Two inductive switches with 5 mm range watch the ends of a lift carriage's stroke, and the carriage needs a steel target for them. The carriage is 212 mm high; its rear face is open for 56 mm in the middle and has an M5 thread 37 mm to each side at mid-height, with lock nuts in the same two columns 75 mm above and below. The switches are 18 mm wide, stand on the centre line 3.6 mm from that face, and have their sensing centres 112 mm above and below the carriage's middle at the stroke's ends; they must trip just beyond the stroke and stay tripped for 68 mm of overrun. Yearly need: 120.

The target must be long on the centre line but fixed well out to the sides, so it becomes a flat cross, laser-cut from 1.5 mm DC01 and zinc plated.

The upright is 212 mm long. At the end of the stroke its tip is 106 mm from the middle, 6 mm short of the sensing centre, so the switch trips just after. The metal behind the tip keeps it covered through the whole 68 mm overrun.

At 30 mm wide, the upright covers the 18 mm switch and passes between the columns of lock nuts. A 90 x 30 mm crosspiece bridges the 56 mm opening and carries two 5.5 mm holes at 37 mm from the centre.

The sheet leaves 3.6 − 1.5 = 2.1 mm to the switches, inside their 5 mm range.

CAD program (CadQuery, mm):

```python
"""Switch flag."""

import cadquery as cq

SIDES = (-1, 1)
CLEAR = {3: 3.4, 4: 4.5, 5: 5.5, 6: 6.6, 8: 9, 10: 11}  # clearance holes for metric screws, by thread size
SKIN = 1.5
CHANNEL_T = 3
CHANNEL_W = 96
CHANNEL_L = 200
FRAME_T = 6
CARRIAGE_HALF = CHANNEL_L / 2 + FRAME_T
FLAG_W = 30  # passes 2.1 from the switches, and keeps them covered through the overrun
ADJUSTER_Y = 37

crossbar = (
    cq.Workplane("XY")
    .rect(CHANNEL_W - 2 * CHANNEL_T, FLAG_W)
    .extrude(SKIN)
    .edges("|Z")
    .fillet(3)
)

result = (
    cq.Workplane("XY")
    .rect(FLAG_W, 2 * CARRIAGE_HALF)
    .extrude(SKIN)
    .union(crossbar)
    .faces(">Z")
    .workplane(origin=(0, 0, 0))
    .pushPoints([(s * ADJUSTER_Y, 0) for s in SIDES])
    .hole(CLEAR[5])
)
```
